This piece is the dry middle body of a small underwater vehicle that dives to 100 m in sea water (1.0 MPa outside, air inside). Ten are needed a year.
- It sits between two end pieces whose 100 mm shoulders stand 678 mm apart, and continues their outside flush.
- Each end piece enters 30 mm. Measured from the shoulder, its spigot is 96.1 mm (aft) or 95.9 mm (fore) across for the first 8.4 mm, then 94.9 or 94.7 mm.
- Each spigot has two grooves, 91 mm at the bottom and centred 14.5 and 20.5 mm in, with O-rings of 2.5 mm cord.
- Three radial M3 countersunk screws hold each end, 5.5 mm in, at 50°, 180° and 310°.
- A rack of 93 mm discs slides through.
- The O-rings must survive repeated assembly, and stuck ends must come apart with hand tools.
- It must be easily seen in the water.

Collapse sets the wall. A long aluminium tube of 100 x 3 mm buckles at about 19,400 x (3/48.5)³ = 4.6 MPa, against 1.0 MPa outside. With 2 mm it would be 1.3 MPa, which leaves little for ovality. Drawn 6061-T6 tube in that size needs work only at its ends.

Each end is bored to 95 mm for 34 mm, which squeezes the 2.5 mm cord into a 2.0 mm gap, or 20%. The first 9 mm is opened to 96.2 mm. There the O-rings, 96 mm over their grooves, pass the screw holes with 0.1 mm to spare all round. The fore spigot has 0.15 mm of play and can still let them graze, so the inner edges of holes and notches must be broken by 0.1 mm before anodising. A 15° ramp then squeezes them gently. All holes lie outside the seals.

Notches 12 mm wide and 2.5 mm deep, above and below at each end, take a blade to ease the joint open. The tube is anodised all over, then painted yellow on the outside only, with both ends plugged: the aft spigot has just 0.05 mm a side in the 96.2 mm bore, which a coat of paint would fill.

The model, in build123d:

```python
"""Hull tube. Y runs forward along its axis, X to starboard, Z up; its end faces lie at Y = 2 (aft) and Y = 680 (fore)."""

from math import cos, radians, sin, tan
from build123d import *

Y = Vector(0, 1, 0)
CLEAR = {2: 2.2, 2.5: 2.8, 3: 3.4, 4: 4.2, 10: 10.2}
HULL_R, RIM_T, NOSE_SEAM = 50, 2, 680
BORE_R, LAND_R, LAND_L = 47, 47.5, 34  # tube 100 x 3, its ends bored H8 for the seals
RELIEF_R, RELIEF_L, LEAD_IN = 48.1, 9, 15  # the O-rings pass the screw holes with 0.1 mm to spare when centred, and are squeezed only on the ramp behind them
HULL_SCREW_IN, HULL_SCREW_ANGLES, HULL_SCREW_HOLE = 5.5, (50, 180, 310), 3.6  # uneven, so that tube and nose fit one way round only
PRY_W, PRY_DEPTH, PRY_R = 12, 2.5, 2.1  # notches above and below, for a blade that eases the seals out
TUBE_SCREW_Y, NOSE_SCREW_Y = RIM_T + HULL_SCREW_IN, NOSE_SEAM - HULL_SCREW_IN


def ray(angle):
    """The direction across the hull, from starboard over the top."""
    return Vector(cos(radians(angle)), 0, sin(radians(angle)))


def at(point, way):
    return Plane(origin=Vector(point), z_dir=Vector(way)).location


def radial(angle, r, y):
    return at(ray(angle) * r + Y * y, ray(angle))


def half_section(points):
    with BuildSketch() as sketch:
        with BuildLine():
            Polyline(*points, close=True)
        make_face()
    return sketch.sketch


def turned_on_z(points):
    with BuildPart() as part:
        revolve(Plane.XZ * half_section(points), Axis.Z)
    return part.part


def sunk_hole(d, depth, clear=None):
    """For an ISO 10642 head, whose top lies at the origin."""
    head, hole = 1.12 * d, (clear or CLEAR[d]) / 2
    return turned_on_z([(0, 1), (head + 1, 1), (hole, hole - head), (hole, -depth), (0, -depth)])


RAMP_END = RELIEF_L + (RELIEF_R - LAND_R) / tan(radians(LEAD_IN))
TUBE_EDGE = [(HULL_R - 0.2, 0), (HULL_R, 0.2)]
TUBE_LAND = [(RELIEF_R + 0.2, 0), (RELIEF_R, 0.7), (RELIEF_R, RELIEF_L), (LAND_R, RAMP_END), (LAND_R, LAND_L), (BORE_R, LAND_L + 2)]
TUBE_SCREWS, NOSE_SCREWS = [[radial(a, HULL_R, y) for a in HULL_SCREW_ANGLES] for y in (TUBE_SCREW_Y, NOSE_SCREW_Y)]


def from_tail(points):
    return [(r, RIM_T + s) for r, s in points]


def from_nose(points):
    return [(r, NOSE_SEAM - s) for r, s in points]


def pry_notches():
    with BuildSketch() as sketch:
        with Locations((0, RIM_T - PRY_DEPTH), (0, NOSE_SEAM + PRY_DEPTH)):
            RectangleRounded(PRY_W, 4 * PRY_DEPTH, PRY_R)
    return sketch.sketch


end = [*TUBE_LAND[::-1], *TUBE_EDGE]
with BuildPart() as part:
    revolve(half_section([*from_tail(end), *from_nose(end[::-1])]), Axis.Y)
    with Locations(*TUBE_SCREWS, *NOSE_SCREWS):
        add(sunk_hole(3, 4, HULL_SCREW_HOLE), mode=Mode.SUBTRACT)
    extrude(pry_notches(), HULL_R + 1, both=True, mode=Mode.SUBTRACT)

result = part.part
```
